We need the hollow shaft that carries an encoder's code disc on the end of a motor's shaft. Datum: the large end of the motor's taper, plus to the rear.

- The taper is 1:10, 10 mm across at 0, and ends at 14 with an M4 thread, 10 deep. In front of it is a 15 mm neck with a flat 5.5 mm off the axis, from -3 to 0, which sets the angle.
- Two bearings, bore 15 and 5 wide, at 5 to 10 and 16 to 21. They are bonded, with inner rings 17.9 mm across. A 1 mm snap ring lies in front of the first.
- A glass disc, bore 13, 1 thick, has its front face at 25. It is centred to 0.005 mm and then glued.
- A board with a 10.8 mm hole lies at 34 to 35.6.

The M4 screw must be reached from the rear with the board in place, and the encoder must come off again without blows. Room ends at 42 mm. Speed 3,000 r/min; 12,000 a year.

Disc, bearings and taper must share one axis, so the taper, the journal and the disc's seat are turned in one chucking. Stainless 303 cuts cleanly and doesn't rust.

The socket matches the 1:10 taper and runs 2 mm past the motor shaft's end, so the M4 screw can draw it tight. Behind the socket is an M5 thread. The M4 screw passes freely through it. For removal, an M5 screw goes in, pushes on the motor's shaft and jacks the encoder off.

The journal is 14.975 mm, which leaves a film for the adhesive. It ends at a 17.6 mm collar, just inside the bearing's inner ring. The disc sits on a 20 mm face. Its 12.8 mm pilot leaves 0.1 mm all round to centre the disc before gluing.

A 10 mm neck passes through the board to 36 mm, with a 7.5 mm bore for the screw's head and the key. At the front, a milled finger reaches over the flat with 0.05 mm of play.

CAD program (build123d, mm):

```python
"""Encoder shaft. Z = 0 is the motor's flange face, 119 mm in front of the large end of the motor's taper; plus is to the rear. It sits on the motor's taper, and a finger over the neck's flat clocks it. The centre screw passes an M5 thread, by which it is jacked off."""

from build123d import *

lead_in = 0.5
glue_gap = 0.025
flange_t = 18
frame_at, frame_l = flange_t, 95
rear_at = frame_at + frame_l
clip_play = 0.1
neck_l = 6
neck_flat_up = 5.5
flat_l = 3
cone_d = 10
cone_l = 14
cone_taper = 1 / 10
cone_at = rear_at + neck_l
housing_at = 123
small_bearing = (15, 24, 5, 17.9, 22)
small_clip_d = 14.3
small_clip_t = 1
spacer_l = 5
preload_gap = 1
small_bearing_at = housing_at + small_clip_t
preload_at = small_bearing_at + small_bearing[2]
small_bearing_end = preload_at + preload_gap + spacer_l + small_bearing[2]
spindle_at, spindle_end, spindle_neck_d, spindle_collar_d, finger_play, socket_end = cone_at + 1, 155, 10, 17.6, 0.05, cone_at + cone_l + 2
centre_screw_at = 141
centre_sink_d = 7.5
disc_at = 144
disc_bore = 13
disc_t = 1
disc_float = 0.1
disc_seat_d = 20
disc_seat_t = 1.4


def turned(points, mode=Mode.ADD):
    """Revolves a half section of (r, z) or (r, z, corner radius) about Z."""
    with BuildSketch(Plane.XZ) as half:
        with BuildLine():
            Polyline([p[:2] for p in points], close=True)
        make_face()
        for r, z, radius in (p for p in points if len(p) == 3):
            fillet(half.vertices().sort_by_distance((r, z, 0))[0], radius)
    revolve(half.sketch, Axis.Z, mode=mode)


def ring(bore, d, start, end, mode=Mode.ADD):
    turned([(bore / 2, start), (d / 2, start), (d / 2, end), (bore / 2, end)], mode)


def holes(places, section):
    """Cuts a hole of that half section at each place."""
    with BuildPart(mode=Mode.PRIVATE) as tool:
        turned([(0, section[0][1]), *section] + ([(0, section[-1][1])] if section[-1][0] else []))
    with Locations(*places):
        add(tool.part, mode=Mode.SUBTRACT)


def plain(d, start, end):
    return [(d / 2, start), (d / 2, end)]


def cone(z):
    """The point of the encoder's taper at z."""
    return ((cone_d - cone_taper * (z - cone_at)) / 2, z)


finger_at, journal_r, pilot_end = cone_at - flat_l + 1, (small_bearing[0] - glue_gap) / 2, disc_at + disc_t + 0.5
spindle_section = [(journal_r - 0.3, finger_at), (journal_r, finger_at + 0.3), (journal_r, small_bearing_end), (spindle_collar_d / 2, small_bearing_end),
                   (spindle_collar_d / 2, disc_at - disc_seat_t), (disc_seat_d / 2, disc_at - disc_seat_t), (disc_seat_d / 2, disc_at),
                   (disc_bore / 2 - disc_float, disc_at), (disc_bore / 2 - disc_float, pilot_end - 0.3), (disc_bore / 2 - disc_float - 0.3, pilot_end),
                   (spindle_neck_d / 2, pilot_end), (spindle_neck_d / 2, spindle_end - 0.3), (spindle_neck_d / 2 - 0.3, spindle_end)]
spindle_socket = [(cone(spindle_at)[0] + 0.3, finger_at), (cone(spindle_at)[0] + 0.3, spindle_at), cone(spindle_at + lead_in), cone(socket_end)]

with BuildPart() as p:
    turned([(0, finger_at), *spindle_section, (0, spindle_end)])
    ring(small_clip_d, disc_seat_d, small_bearing_at - small_clip_t - clip_play, small_bearing_at, Mode.SUBTRACT)
    holes([(0, 0)], spindle_socket + plain(5, socket_end, centre_screw_at) + plain(centre_sink_d, centre_screw_at, spindle_end))
    with Locations((0, neck_flat_up + finger_play, spindle_at)):
        Box(disc_seat_d, disc_seat_d, neck_l, align=(Align.CENTER, Align.MAX, Align.MAX), mode=Mode.SUBTRACT)

result = p.part
```
